A conveyor belt's tail pulley spins on this axle, which itself stands still. From the pulley's middle outwards on each side come a 6205 bearing (bore 25 mm) from 8 to 23 mm, a 1.5 mm washer, and a steel side plate from 25 to 37 mm with a slot 25.3 mm high. The belt loads the axle with up to 1,000 N, and an M6 screw in the middle of each plate's thickness pulls it along the slot to tighten the belt. It has to be slid in sideways through plates and bearings once the pulley is in place. 96 a year.

The bearings set the diameter; the load does not. Each side plate takes 500 N, 15.5 mm from the nearest bearing's middle, and the 7,750 N mm that result put 5 MPa into a 25 mm bar.

Sliding in sideways rules out a press fit. The middle 46 mm is turned to 24.96 mm, which passes the bearings by hand and is fixed there with retaining compound. That is enough, because the inner rings do not turn. The 14 mm at each end is 24.90 mm, so the leading end goes through without scraping, and the ends move freely in the slots.

The axle is 74 mm long, flush with the outer faces of the plates. An M6 thread crosses it 31 mm each side of the middle, in line with the tightening screws. Those screws also stop it from turning or creeping out. C45 gives the threads more strength than mild steel.

CAD program (build123d, mm):

```python
"""Tail axle."""

from itertools import accumulate
from build123d import *

PITCH = {3: 0.5, 4: 0.7, 5: 0.8, 6: 1, 8: 1.25, 10: 1.5, 12: 1.75, 16: 2, 20: 2.5}
TIGHT = 0.04
EDGE = 0.5
EAST, WEST, NORTH, SOUTH, UP, DOWN = (Vector(v) for v in ((1, 0, 0), (-1, 0, 0), (0, 1, 0), (0, -1, 0), (0, 0, 1), (0, 0, -1)))
HANGING = (Align.CENTER, Align.CENTER, Align.MAX)
LINE_SHAFT_D = 25
PULLEY_W = 46
BELT_RAIL = (50, 80, 3)
SIDE_T = 12
STRAND_W = BELT_RAIL[0] + 2 * SIDE_T


def facing(point, normal, x=None):
    """A place whose z points along the normal."""
    return Plane(point, x or (NORTH if abs(normal.X) > 0.9 else EAST), normal).location


def both(span, middle=0):
    return middle - span / 2, middle + span / 2


def axis_of(place):
    return Plane(place).z_dir


def drilled(places, d, depth):
    with Locations(*places):
        Cylinder(d / 2, depth, align=HANGING, mode=Mode.SUBTRACT)


def tapped(places, m, depth, blind=True):
    drilled(places, m, depth)
    if blind:
        drilled(places, m - PITCH[m], depth + 3 * PITCH[m])


def outline_of(points):
    with BuildSketch(mode=Mode.PRIVATE) as outline:
        with BuildLine():
            Polyline(*points, close=True)
        make_face()
    return outline.sketch


def revolved(points, place=Pos(), mode=Mode.ADD):
    """A body from (radius, z) points."""
    revolve(place * (Plane.XZ * outline_of(points)), Axis(place.position, axis_of(place)), mode=mode)


def turned(outside, bore=(), start=0):
    """Steps of (diameter, length) up from start, with lead-in chamfers at both ends."""
    def chain(steps, way):
        levels = list(accumulate((length for _, length in steps), initial=start))
        points = [(d / 2, z) for (d, _), a, b in zip(steps, levels, levels[1:]) for z in (a, b)]
        (r0, z0), (r1, z1) = points[0], points[-1]
        return ([(r0 - way * EDGE, z0), (r0, z0 + EDGE)] if r0 else [points[0]]) + points[1:-1] + ([(r1, z1 - EDGE), (r1 - way * EDGE, z1)] if r1 else [points[-1]])
    inside = chain(bore or [(0, sum(length for _, length in outside))], -1)
    revolved(chain(outside, 1) + inside[::-1])


end = (STRAND_W - PULLEY_W) / 2
with BuildPart() as axle:
    turned([(LINE_SHAFT_D - 0.1, end), (LINE_SHAFT_D - TIGHT, STRAND_W - 2 * end), (LINE_SHAFT_D - 0.1, end)], start=-STRAND_W / 2)
    tapped([facing((LINE_SHAFT_D / 2, 0, z), EAST) for z in both(STRAND_W - SIDE_T)], 6, LINE_SHAFT_D, blind=False)

result = axle.part
```
